- Opens and shuts the outlet of a glue valve by lifting 2 mm.
- Datum: upper face of the plastic seat; heights upward, valve shut.
- Seat: 60° cone, 3.6 mm wide at the datum, narrowing to a 2 mm bore.
- Piston: flat underside at 77, M3 thread 8 deep.
- Guide bore: 4.03 mm, from 50 to 67.
- Two O-rings, 4 mm inside, rub on it at 49 and 68; the upper one's groove ends at 69.
- With the seat removed for cleaning, the needle drops 2 mm.
- Force when shut: up to 135 N from spring and air.
- Glue at 5 bar and solvents around the lower end.
- It must come off the piston without marking the sealing surface.
- 300 a year, and spares.

Two seals rub on this rod and a cone must close on plastic, so surface and concentricity matter most. Stainless 420 can be hardened and stands up to glue. The needle is turned and hardened, then shank and cone are ground in one pass, so that they share an axis.

The 4 mm shank suits guide and O-rings. Its 60° cone runs from 4 mm down to 1 mm and so overlaps the seat's whole cone, from 3.6 to 2 mm. The contact, seen along the axis, is 7.0 mm², and 135 N gives 19 MPa on the plastic.

At the top the shank's shoulder meets the piston, so closing force does not pass through the thread. The M3 stud is 7 mm long, with a 2.3 mm undercut that lets the shoulder seat.

Two spanner flats, 3.5 mm across, start at 72.5. Even after a 2 mm drop they stay 1.5 mm above the upper seal's groove, so their edges never cut it.

CAD program (OpenSCAD, mm):

```openscad
// Needle, valve shut; z = 0 lies 14 mm above the seat's upper face.

$fn = 96;
eps = 0.01;

VALVE_W = 28;
PISTON_Z = 63;
NEEDLE_D = 4;
NEEDLE_POINT = 1;
NEEDLE_ANGLE = 60;
NEEDLE_FLATS = 3.5;  // for a spanner, above the seals
NEEDLE_FLATS_LOW = 58.5;
SEAT_Z = -14;
SEAT_MOUTH = 3.6;
CONE_RISE = 0.5 / tan(NEEDLE_ANGLE / 2);  // of needle and seat, for each mm of diameter
NEEDLE_TIP = SEAT_Z - (SEAT_MOUTH - NEEDLE_POINT) * CONE_RISE;

// A profile of [diameter, z], revolved about z.
module turned(profile) {
    rotate_extrude()
        polygon([for (p = profile) [p[0] / 2, p[1]]]);
}

NEEDLE = [
    [0, NEEDLE_TIP],
    [NEEDLE_POINT, NEEDLE_TIP],
    [NEEDLE_D, NEEDLE_TIP + (NEEDLE_D - NEEDLE_POINT) * CONE_RISE],
    [NEEDLE_D, PISTON_Z],
    [2.3, PISTON_Z],
    [2.3, PISTON_Z + 1.3],
    [3, PISTON_Z + 1.3],
    [3, PISTON_Z + 6.6],
    [2.2, PISTON_Z + 7],
    [0, PISTON_Z + 7]
];

module spanner_flats(width, low, high) {
    for (side = [0, 1])
        mirror([side, 0, 0])
            translate([width / 2, -VALVE_W, low])
                cube([VALVE_W - width / 2, 2 * VALVE_W, high - low]);
}

difference() {
    turned(NEEDLE);
    spanner_flats(NEEDLE_FLATS, NEEDLE_FLATS_LOW, PISTON_Z + eps);
}
```
